This skin forms the right half of a survey drone's body, to a given outline that reaches x = 101 mm from the middle plane, z = 160 to 331 above the ground, and y = -480 to 477 at the nose. It is bonded to its mirror half at x = 0 over inner strips, leaves given openings for three covers, a receiver cap, an aerial, a pitot tube and an air inlet, and lets through wing tubes of 20 and 10 mm at (y, z) = (8, 207.5) and (-72, 202.5), a 26 × 12 mm connector at (46, 205), a 10 × 3 mm sliding tongue at (-22, 199) and half of a 148 × 29 mm leg seat in the belly at y = 125.5. Bonded frames bring in up to 105 N of lift from the wing; 120 a year are needed, for -20 to +40 °C outdoors.

A skin almost a metre long, at 120 a year, suits vacuum forming: one hollow tool gives a smooth outside, and ASA stands sunlight. The half is drawn along x, and back and belly fall away from the seam by 1.2°, so it leaves the tool without undercuts. The wall is drawn as an even 1 mm. That is too thin for bosses or screws, so frames bonded inside carry the lift and the covers. Forming only reaches 1 mm as an average: at the widest section the skin measures about 308 mm round and the tool's mouth 165 mm, so the sheet thins 1.9 times and must start at 2 mm. It stays thicker at the seam and comes out thinnest along the chine, where the wing's tubes pass. A plug must push the sheet into the tool to even this out, and the wall is to be measured at both places on the first shell, before frames are bonded in. These sit 1.15 mm under the outside, in an adhesive that fills gaps up to 0.5 mm, so they fit a wall of 0.65 to 1.15 mm. A thicker edge at the seam must be sanded down inside; a thinner chine needs the plug reshaped.

All openings are trimmed on the router. The two tube holes are 0.15 mm over size for adhesive. The connector's opening is 32 × 17 mm with 6.5 mm corners, which a 12 mm cutter can follow. The tongue gets a 19 × 7 mm slot, so the skin never guides it. The edge stops 0.075 mm short of the middle plane, half a glue line. Openings for a receiver cap, an aerial, a pitot bush and an air inlet are cut too, and two grooves, 1 mm wide and 0.3 deep, run round the chine.

The model, in CadQuery:

```python
"""Right shell."""

import math
import cadquery as cq

TAIL_END = -818
HULL = [
    (TAIL_END, 20, 166, 206, 186, 2, 2, 0),
    (-780, 21.5, 166, 206.5, 186, 2, 2.1, 0),
    (-720, 23.5, 166, 207.5, 186, 2, 2.2, 0),
    (-620, 28, 166, 212, 186, 2.1, 2.4, 0),
    (-500, 36, 166, 222.5, 187, 2.2, 2.7, 0),
    (-380, 48, 165.5, 242.5, 188, 2.3, 3, 0),
    (-260, 64.5, 165, 271, 189, 2.4, 3.3, 0),
    (-140, 83, 165, 302, 191, 2.4, 3.7, 0),
    (-40, 95, 165, 323, 192, 2.4, 4, 0),
    (50, 101, 166, 331, 193, 2.4, 4, 0),
    (135, 101, 168, 326, 194, 2.4, 3.8, 0),
    (175, 99, 169.5, 319.5, 194, 2.4, 3.6, 9),
    (230, 93.5, 171.5, 307, 194, 2.3, 3.2, 10),
    (310, 78, 175, 281, 194, 2.3, 2.7, 7),
    (380, 56, 179, 252.5, 195, 2.1, 2.3, 3),
    (430, 33, 183, 227.5, 195, 2, 2.1, 1),
    (460, 16, 187, 210, 195, 2, 2, 0),
    (472, 8, 190, 201.5, 195, 2, 2, 0),
    (477, 2.5, 193, 197, 195, 2, 2, 0),
]
DRAFT = math.tan(math.radians(1.2))  # back and belly fall away from the seam between the shells
CHINE_FLARE = 0.04  # share of the width by which the chine stands out from the domed back
WING_ROOT = 112
SHELL_T = 1
GLUE = 0.15
TRIM_R = 6
TAIL_JOINT = -480
HATCH = [(-46, 257), (440, 257), (440, 380), (-46, 380)]  # covers in the side view: y, z
REAR_PANEL = [(-442, 216), (-132, 264), (-132, 350), (-442, 350)]
BELLY_PANEL = [(-62, -96), (62, -96), (72, 78), (-72, 78)]  # in plan: x, y
CAP_Y = -76
CAP_D = 46
AERIAL_Y, AERIAL_HOLE = -114, 6.5
CHINE_SEAMS, CHINE_SEAM = [(109, (174, 202)), (-99, (171, 186))], (1, 0.3)  # grooves round the chine: y and span of z; width, depth
PITOT_BUSH = (378, 410)
INLET_AT = (17, -366)
VENT = (7, 26)
LEG_Y = (112, 139)
LEG_SEAT = (148, 29)
SPAR_Y, SPAR_Z, REAR_Y, REAR_Z = 8, 207.5, -72, 202.5  # the undersides of both spars lie level
MAIN_SLEEVE, REAR_SLEEVE = (20, 18.1, 2 * WING_ROOT), (10, 8.1, 2 * WING_ROOT)
INNER_SPAR = (20, 18.1, 253)
BOX_FLOOR = SPAR_Z - INNER_SPAR[0] / 2
PLUG_Y = 46
PLUG_Z = 205
PLUG_COLLAR = (31, 17, 4)
TONGUE_Y, TONGUE_Z, TONGUE = -22, BOX_FLOOR, (118, 10, 3)


def running_sum(steps):
    """The distances from the start to the end of each step, with 0 first."""
    totals = [0]
    for step in steps:
        totals.append(totals[-1] + step)
    return totals


def count_up_to(values, limit):
    """How many of the values do not exceed the limit."""
    return sum(value <= limit for value in values)


def fair(rows, count, spread=4):
    """Rows at even steps, on curves that pass through the given ones and never overshoot them."""
    steps = [math.hypot(b[0] - a[0], max(abs(v - u) for u, v in zip(a[1:spread], b[1:spread]))) for a, b in zip(rows, rows[1:])]
    rates = [[(v - u) / h for u, v in zip(a, b)] for a, b, h in zip(rows, rows[1:], steps)]
    slopes = [rates[0], *([2 * p * q / (p + q) if p * q > 0 else 0 for p, q in zip(a, b)] for a, b in zip(rates, rates[1:])), rates[-1]]
    starts, out = running_sum(steps), []
    for i in range(count):
        s = i * starts[-1] / (count - 1)
        k = min(count_up_to(starts, s) - 1, len(steps) - 1)
        t, h = (s - starts[k]) / steps[k], steps[k]
        out.append(tuple((1 + 2 * t) * (1 - t) ** 2 * a + t * (1 - t) ** 2 * h * p + t * t * (3 - 2 * t) * b + t * t * (t - 1) * h * q
                         for a, b, p, q in zip(rows[k], rows[k + 1], slopes[k], slopes[k + 1])))
    return out


def row_at(rows, station):
    """The row at any station, on the straight line between its neighbours."""
    k = min(max(count_up_to([row[0] for row in rows], station), 1), len(rows) - 1)
    t = (station - rows[k - 1][0]) / (rows[k][0] - rows[k - 1][0])
    return tuple(a + (b - a) * t for a, b in zip(rows[k - 1], rows[k]))


def inset_rows(rows, wall):
    """The rows of a rounded body, moved in by a wall that is measured square to its skin."""
    out = []
    for k, row in enumerate(rows):
        a, b = rows[max(k - 1, 0)], rows[min(k + 1, len(rows) - 1)]
        width, low, high = (wall * math.hypot(1, (b[i] - a[i]) / (b[0] - a[0])) for i in (1, 2, 3))
        out.append((row[0], row[1] - width, row[2] + low, row[3] - high, *row[4:]))
    return [row for row in out if min(row[1], row[4] - row[2], row[3] - row[4]) > 1]


def half_section(row, count):
    """Points (x, z) at even steps down the right side of a rounded body, from its back to its belly."""
    _, half, low, high, mid, n_above, n_below, *swell = row
    fine, lean = [], half * DRAFT * len(swell)
    for k in range(401):
        across, up = math.sin(k * math.pi / 400), math.cos(k * math.pi / 400)
        n = n_above if up > 0 else n_below
        x, h = abs(across) ** (2 / n), abs(up) ** (2 / n)
        if up > 0:
            flare = CHINE_FLARE * min((half - 19) / 30, 1) if swell and half > 19 else 0
            fine.append((half * x * (1 - flare + flare * math.exp(-(h / 0.22) ** 2)), mid + (high - mid - lean * x) * h))
        else:
            fine.append((half * x, mid - (mid - low - lean * x) * h - sum(swell) * max(1 - (x / 0.85) ** 2, 0) ** 2))
    run = running_sum(map(math.dist, fine, fine[1:]))
    spots = [(count_up_to(run, s := run[-1] * k / count) - 1, s) for k in range(1, count)]
    inner = [tuple(a + (b - a) * (s - run[i]) / (run[i + 1] - run[i]) for a, b in zip(fine[i], fine[i + 1])) for i, s in spots]
    return [(0, fine[0][1]), *inner, (0, fine[-1][1])]


def rounded_body(rows, count):
    """A smooth solid along y through the rows, the same left and right."""
    wires = []
    for row in rows:
        points = half_section(row, count)
        step, lean = math.dist(points[0], points[1]), DRAFT * (len(row) > 7)
        wires.append(cq.Wire.assembleEdges([
            cq.Edge.makeSpline(
                [cq.Vector(side * x, row[0], z) for x, z in points],
                tangents=[cq.Vector(side, 0, -lean) * step, cq.Vector(-side, 0, -lean) * step],
                parameters=list(range(count + 1)),
                scale=False,
            )
            for side in (1, -1)
        ]))
    return cq.Workplane(obj=cq.Solid.makeLoft(wires))


def hull(depth=0.0):
    """The fuselage's body, or all that lies deeper than depth under its skin."""
    rows = [*fair(HULL, 56)[:-1], row_at(fair(HULL, 300), HULL[-1][0] - depth)]
    return rounded_body(inset_rows(rows, depth), 18)


def block(x, y, z):
    return cq.Workplane(origin=(x[0], y[0], z[0])).box(x[1] - x[0], y[1] - y[0], z[1] - z[0], centered=False)


def make_right_shell():
    shell = hull().intersect(block((GLUE / 2, 150), (TAIL_JOINT + GLUE, 500), (100, 400)))
    shell = shell.cut(hull(SHELL_T))

    # covers
    side = cq.Workplane("YZ", origin=(-130, 0, 0))
    shell = shell.cut(side.polyline(HATCH).close().extrude(260).edges("|X").fillet(22))
    side = cq.Workplane("YZ", origin=(-130, 0, 0))
    shell = shell.cut(side.polyline(REAR_PANEL).close().extrude(260).edges("|X").fillet(13))
    below = cq.Workplane("XY", origin=(0, 0, 150))
    shell = shell.cut(below.polyline(BELLY_PANEL).close().extrude(33).edges("|Z").fillet(12))

    # main sleeve, rear sleeve and wing tongue
    wing_holes = (
        cq.Workplane("YZ", origin=(60, 0, 0))
        .moveTo(SPAR_Y, SPAR_Z).circle((MAIN_SLEEVE[0] + GLUE) / 2)
        .moveTo(REAR_Y, REAR_Z).circle((REAR_SLEEVE[0] + GLUE) / 2)
        .moveTo(TONGUE_Y, TONGUE_Z + TONGUE[2] / 2).slot2D(TONGUE[1] + 9, 7)
        .extrude(60)
    )
    root_socket = (
        cq.Workplane("YZ", origin=(60, 0, 0))
        .moveTo(PLUG_Y, PLUG_Z).rect(PLUG_COLLAR[0] + 1, PLUG_COLLAR[1])
        .extrude(60)
        .edges("|X").fillet(TRIM_R + 0.5)
    )
    leg_seat = (
        cq.Workplane("XY", origin=(0, 0, 150))
        .moveTo(0, sum(LEG_Y) / 2).rect(LEG_SEAT[0] + 2 * GLUE, LEG_SEAT[1] + 2 * GLUE)
        .extrude(29)
        .edges("|Z").fillet(TRIM_R + 0.5)
    )
    air_inlet = (
        cq.Workplane("XY", origin=(0, 0, 150))
        .moveTo(*INLET_AT).slot2D(VENT[1], VENT[0], 90)
        .extrude(29)
    )
    # receiver cap and aerial
    back_holes = (
        cq.Workplane("XY", origin=(0, 0, 225))
        .moveTo(0, CAP_Y).circle(CAP_D / 2)
        .moveTo(0, AERIAL_Y).circle(AERIAL_HOLE / 2)
        .extrude(110)
    )
    pitot_bush = (
        cq.Workplane("XY", origin=(0, 0, 225))
        .moveTo(0, PITOT_BUSH[1] - 14).slot2D(30, 10, 90)
        .extrude(40)
    )
    for tool in (wing_holes, root_socket, leg_seat, air_inlet, back_holes, pitot_bush):
        shell = shell.cut(tool)

    # grooves round the chine
    width, depth = CHINE_SEAM
    core = hull(depth)
    for y, z in CHINE_SEAMS:
        shell = shell.cut(block((60, 120), (y - width / 2, y + width / 2), z).cut(core))
    return shell


result = make_right_shell()
```
